A microscope's base has a window in its right wall, with optics behind it. This part closes the window against dust and stray light.

- The window is 52 mm long and 40 mm high, with corners of 4.5 mm radius. The wall is 4 mm thick, cast and painted, so its thickness varies a little.
- Measured from the window's centre, the wall is flat for 38 mm to each side and 29 mm up and down.
- Behind the wall, 15 mm is free.
- It goes on and comes off by hand from outside, without tools, and must not rattle.
- It is wiped daily with 70% ethanol, in room air of 5 to 40 °C.
- 2,000 are needed a year.

A cover that comes off without tools suggests snap hooks, and these can be moulded in one piece with it. I chose ABS, which is springy enough for short hooks.

The plate is 62 x 54 mm, so it overlaps the window by 5 mm at the ends and 7 mm above and below. It is hollowed behind to a 2 mm skin with a 2 mm rim.

Two ribs, 39.8 mm across at their root, locate it in the 40 mm height. One hook at each end reaches through the wall, and its barb stands 0.4 mm beyond the window's edge. The barb's holding face is a ramp, not a square step. The ramp is there to take up the scatter of the cast wall, and it lets go when the cover is pulled. It starts 3.6 mm behind the wall's outer face and ends at 4.5 mm. So it meets the window's inner edge at 3.78 mm and presses on walls from there up to 4.5 mm; on a 4 mm wall each hook stays bent by 0.12 mm. A ramp that starts at 3.9 mm meets the edge only at 4.02 mm, which leaves the cover 0.02 mm of play on a 4 mm wall and 0.22 mm on one of 3.8 mm, where it rattles. The barbs are undercut, so the mould needs two slides.

A band 67 mm long crosses the plate. Its two finger pads, 0.8 mm high, show where to take hold.

The part in FreeCAD (millimetres):

```python
"""Side cover."""

import math

import FreeCAD as App
import Part
from FreeCAD import Vector

BASE_WALL = 4
BAY_W = 52
BAY_H = 40
SIDES = (-1, 1)


def rect(x0, x1, y0, y1, z, corner=0):
    """A closed wire at height z, with its corners rounded if a radius is given."""
    if not corner:
        return Part.makePolygon([Vector(x0, y0, z), Vector(x1, y0, z), Vector(x1, y1, z), Vector(x0, y1, z), Vector(x0, y0, z)])
    r = corner
    up = Vector(0, 0, 1)
    return Part.Wire([
        Part.makeLine(Vector(x0 + r, y0, z), Vector(x1 - r, y0, z)),
        Part.makeCircle(r, Vector(x1 - r, y0 + r, z), up, 270, 360),
        Part.makeLine(Vector(x1, y0 + r, z), Vector(x1, y1 - r, z)),
        Part.makeCircle(r, Vector(x1 - r, y1 - r, z), up, 0, 90),
        Part.makeLine(Vector(x1 - r, y1, z), Vector(x0 + r, y1, z)),
        Part.makeCircle(r, Vector(x0 + r, y1 - r, z), up, 90, 180),
        Part.makeLine(Vector(x0, y1 - r, z), Vector(x0, y0 + r, z)),
        Part.makeCircle(r, Vector(x0 + r, y0 + r, z), up, 180, 270),
    ])


def pad(x0, x1, y0, y1, corner, start, end, draft=0):
    """A rectangular block from start to end, narrowing towards end by the draft angle."""
    d = abs(end - start) * math.tan(math.radians(draft))
    first = rect(x0, x1, y0, y1, start, corner)
    last = rect(x0 + d, x1 - d, y0 + d, y1 - d, end, corner - d if corner else 0)
    return Part.makeLoft([first, last], True, True)


cover = pad(-31, 31, -27, 27, 3, 0, 4, 3)
cover = cover.fuse(pad(-33.5, 33.5, -9, 9, 2, 0, 4, 3)).removeSplitter()
top = max(cover.Faces, key=lambda f: f.CenterOfMass.z)
cover = cover.makeFillet(0.8, top.Edges)
cover = cover.cut(pad(-29, 29, -25, 25, 1.5, 0, 2, 3))
cover = cover.cut(pad(-4, 4, -4, 4, 1, 3.6, 5))
for s in SIDES:
    finger_pad = pad(*sorted((s * 18, s * 32)), -7.5, 7.5, 3, 4, 4.8, 10)
    locating_rib = pad(-18, 18, *sorted((s * (BAY_H / 2 - 1.3), s * (BAY_H / 2 - 0.1))), 0, 2, -2, 1.5)
    edge = BAY_W / 2 - 0.1
    hook = [(edge - 1.4, 2), (edge - 1.1, -7), (edge - 0.3, -7), (edge + 0.5, -5), (edge + 0.5, -BASE_WALL - 0.5), (edge, 0.4 - BASE_WALL), (edge, 0), (edge + 0.6, 0), (edge + 0.6, 2)]
    profile = Part.makePolygon([Vector(s * x, -3, z) for x, z in hook + hook[:1]])
    barb = Part.Face(profile).extrude(Vector(0, 6, 0))  # the barb's ramp takes up walls thicker than 3.78 mm and lets go under a pull
    cover = cover.fuse([finger_pad, locating_rib, barb])

result = cover.removeSplitter()
Part.show(result)
```
